- Spreads the load of the screws that hold a robot's aluminium wrist housing to a reducer.
- Twelve M8 screws of class 12.9 lie on a 148 mm circle, in four groups of three at -14, 0 and 14 degrees from each quarter axis. Each pulls with about 31 kN, under a 13 mm head.
- The housing yields at 180 MPa and has 9 mm holes.
- On the same face sits a motor flange, 122 mm square, its corners rounded off to a 152 mm circle on the diagonals between the groups.
- The surrounding wall is at radius 83 mm.
- 1,000 robots a year; the place is open to dust and hose water.

A bare M8 head bears on 69 mm², which makes 31,000 / 69 = 449 MPa, two and a half times what the aluminium stands. A complete ring would be the obvious answer, but the motor flange's corners reach radius 76 and block it. So each group of three screws gets its own curved plate.

The plate is a slot-shaped arc on the screw circle, 17 mm wide. It spans radius 65.5 to 82.5, just inside the wall, and stays about 2 mm off the motor flange. Net of its holes it bears on about 650 mm², so three screws press with 93,000 / 650 = 143 MPa.

The heads still put 449 MPa on the plate itself, which would dent mild steel. Wear steel of 450 HB takes it at 4 mm thickness. The flat outline with three 9 mm holes is laser cut, tumbled so that no burr digs into the casting, and blackened.

The model, in build123d:

```python
"""A5 screw plate."""

import math
from typing import NamedTuple
from build123d import *

CLEARANCE = {3: 3.4, 4: 4.5, 5: 5.5, 6: 6.6, 8: 9, 10: 11, 12: 13.5, 16: 17.5, 24: 26}


def polar(radius, angle):
    return radius * math.cos(math.radians(angle)), radius * math.sin(math.radians(angle))


def ring(circle, count, start=0):
    return [polar(circle / 2, start + 360 * k / count) for k in range(count)]


class Motor(NamedTuple):
    """A housed servo motor with an IEC 60072 flange and a serrated shaft."""
    name: str
    rating: str
    kg: float
    stall: float  # N m, continuous
    peak: float
    frame: float
    length: float
    flange: float
    pilot: float
    circle: float
    screw: int
    shaft: float
    reach: float  # of the shaft, from the flange
    tie: int  # the thread in the shaft's end
    bearing: tuple
    seal: tuple  # runs on the pinion's sleeve
    plug: int  # the power socket's thread

    @property
    def holes(self):
        return ring(self.circle, 4, 45)


SHOULDER_MOTOR = Motor("Shoulder motor", "7 kW 19 A", 33, 36, 90, 192, 320, 16, 180, 215, 12, 38, 45, 8, (45, 85, 19), (55, 72, 8), 40)
ARM_MOTOR = Motor("Arm motor", "5.5 kW 15 A", 22, 27, 68, 155, 305, 14, 130, 165, 10, 32, 40, 8, (40, 80, 18), (45, 62, 8), 40)
WRIST_MOTOR = Motor("Wrist motor", "2.6 kW 8 A", 12, 12, 35, 122, 252, 12, 110, 130, 8, 24, 32, 6, (30, 62, 16), (35, 47, 7), 23)


class Reducer(NamedTuple):
    """z = 0 is the carrier's face, and the unit lies above it."""
    kg: float
    length: float
    case_d: float
    flange_d: float
    flange: tuple  # from, to
    case_screws: tuple  # thread, length, count, circle
    race_d: float  # the main bearings' outside
    section: float  # their width and height
    face_d: float  # the carrier's pilot
    bore: float
    carrier_screws: tuple  # thread, length, circle, angles in each quarter
    wall: float  # of the piece that the carrier is screwed to
    pins: int
    cranks: int
    cam_d: float
    gears: tuple  # module, teeth of the sun, teeth on a crankshaft, width
    chamber: tuple  # the oil room over the gears: diameter, top
    motor: Motor
    offset: tuple = None  # hollow units: module, teeth of the pinion, teeth of the centre wheel, from, to
    plate: tuple = (0, 0)  # width and thickness of the steel plates that spread the carrier's screws over aluminium
    tube_screws: tuple = None  # hollow units: thread, length and circle of the eight that hold the cable tube
    dowel_angle: float = 45

    @property
    def case_holes(self):
        return ring(self.case_screws[3], self.case_screws[2], 180 / self.case_screws[2])

    @property
    def carrier_holes(self):
        """None lies under a crankshaft."""
        holes = [polar(self.carrier_screws[2] / 2, a + 90 * k) for k in range(4) for a in self.carrier_screws[3]]
        return [hole for hole in holes if all(math.dist(hole, crank) > self.cam_d / 2 for crank in ring(self.crank_circle, self.cranks))]

    @property
    def dowel(self):
        return 10 if self.case_d > 250 else 5

    @property
    def case_dowel(self):
        return self.case_screws[3] / 2, 0

    @property
    def carrier_dowel(self):
        return polar(self.carrier_screws[2] / 2, self.dowel_angle)

    @property
    def tube_holes(self):
        return ring(self.tube_screws[2], 8)

    @property
    def crank_circle(self):
        return self.gears[0] * (self.gears[1] + self.gears[2])

    @property
    def pin_circle(self):
        return self.race_d - self.section

    @property
    def pin_d(self):
        return round(1.6 * self.pin_circle / self.pins)

    @property
    def throw(self):
        return round(0.3 * self.pin_circle / self.pins, 1)

    @property
    def discs(self):
        """From and to: the room between the main bearings."""
        return CASE_NOSE + self.section // 2 + 1 + self.section, self.length - 3 - self.section

    @property
    def gear_z(self):
        return self.length + 3

    @property
    def motor_offset(self):
        return self.offset[0] * (self.offset[1] + self.offset[2]) / 2

    @property
    def ratio(self):
        stages = self.pins * self.gears[2] / self.gears[1]
        return (stages + 1) * self.offset[2] / self.offset[1] if self.offset else stages


CASE_NOSE = 5
REDUCERS = {
    "A1": Reducer(108, 105, 430, 516, (25, 53), (12, 50, 24, 474), 404, 22, 380, 108, (16, 55, 326, (-33, -11, 11, 33)), 30,
                  48, 3, 48, (2.5, 57, 42, 16), (416, 163), ARM_MOTOR, (2.5, 24, 108, 136, 156), tube_screws=(6, 20, 124)),
    "A2": Reducer(76, 105, 350, 414, (25, 75), (12, 70, 30, 382), 326, 20, 306, 60, (16, 55, 250, (-24, -8, 8, 24)), 30,
                  64, 3, 50, (2, 18, 54, 18), (280, 142), SHOULDER_MOTOR),
    "A3": Reducer(41, 87, 280, 340, (22, 62), (10, 60, 24, 310), 260, 16, 244, 50, (12, 50, 204, (-21, -7, 7, 21)), 28,
                  56, 3, 40, (1.5, 18, 60, 14), (230, 120), ARM_MOTOR, plate=(26, 5)),
    "A5": Reducer(14, 63, 194, 226, (12, 38), (6, 40, 32, 210), 184, 11, 172, 39, (8, 40, 148, (-14, 0, 14)), 22,
                  32, 2, 28, (1.25, 18, 54, 11), (172, 90), WRIST_MOTOR, plate=(17, 4)),
    "A6": Reducer(15, 66, 200, 246, (18, 38), (8, 40, 16, 223), 188, 11, 176, 74, (10, 20, 138, (-30, 0, 30)), 8,
                  40, 2, 23, (1.25, 66, 34, 10), (182, 109), WRIST_MOTOR, (1.5, 40, 110, 89, 103), tube_screws=(4, 12, 86), dowel_angle=180),
}
A1, A2, A3, A5, A6 = REDUCERS.values()
unit = A5

(size, _, circle, angles), (wide, thick) = unit.carrier_screws, unit.plate
with BuildPart() as part:
    with BuildSketch():
        SlotArc(Edge.make_three_point_arc(*(polar(circle / 2, a) for a in (angles[0], 0, angles[-1]))), wide)
        with Locations([polar(circle / 2, a) for a in angles]):
            Circle(CLEARANCE[size] / 2, mode=Mode.SUBTRACT)
    extrude(amount=thick)

result = part.part
```
